In a 120/240 V home generator, the stator's neutral lead and the house's neutral cable end on two M8 bolts standing 36 mm apart on a moulded block, and a link must join them for 109 A continuously and a fault current of 0.9 kA. The bolts' heads lie flush in hexagonal pockets, 15.8 mm across corners and open at the top, so the link must also keep them from lifting out; midway between them the block has a pilot hole for a 4.2 mm tapping screw. Insulating barriers stand 29 mm apart along both sides, the room lengthwise is 80 mm, the stator's lug is aluminium, the air can be damp, and the yearly need is 20,000.

Two jobs fall to this strip: carrying the neutral current, and holding the bolts' heads in their pockets. Copper ETP, 3 mm thick, pierced and blanked from strip, does both.

It is 22 mm wide. At a bolt hole of 8.4 mm, (22 - 8.4) × 3 = 41 mm² remains, so 109 A gives 2.7 A/mm². The width also covers the 15.8 mm pockets with at least 3 mm to spare on each side, and leaves 3.5 mm to each barrier.

The length is 60 mm, which puts 12 mm of copper beyond each hole's centre, enough to cover the pockets lengthwise too.

A 4.5 mm hole in the middle takes the small screw. It holds the link and both bolts in place while the nuts are off, otherwise the bolts would lift out when the installer fits the cable.

I tin the link, because bare copper against an aluminium lug corrodes the lug in damp air.

The model, in FreeCAD:

```python
"""Load link."""

import FreeCAD as App
import Part
from FreeCAD import Vector

STUD_PITCH = 36
LOAD_LINK_T = 3


def centred(length, width, height, radius):
    """A plate centred on the origin, standing on z = 0, with rounded upright corners."""
    plate = Part.makeBox(length, width, height, Vector(-length / 2, -width / 2, 0))
    uprights = [e for e in plate.Edges if e.BoundBox.ZLength > height / 2]
    return plate.makeFillet(radius, uprights)


def discs(diameter, places=((0, 0),)):
    return [Part.makeCylinder(diameter / 2, LOAD_LINK_T + 2, Vector(u, v, -1)) for u, v in places]


part = centred(22, STUD_PITCH + 24, LOAD_LINK_T, 2)
part = part.cut(discs(8.4, [(0, -STUD_PITCH / 2), (0, STUD_PITCH / 2)]) + discs(4.5))

result = part
Part.show(result)
```
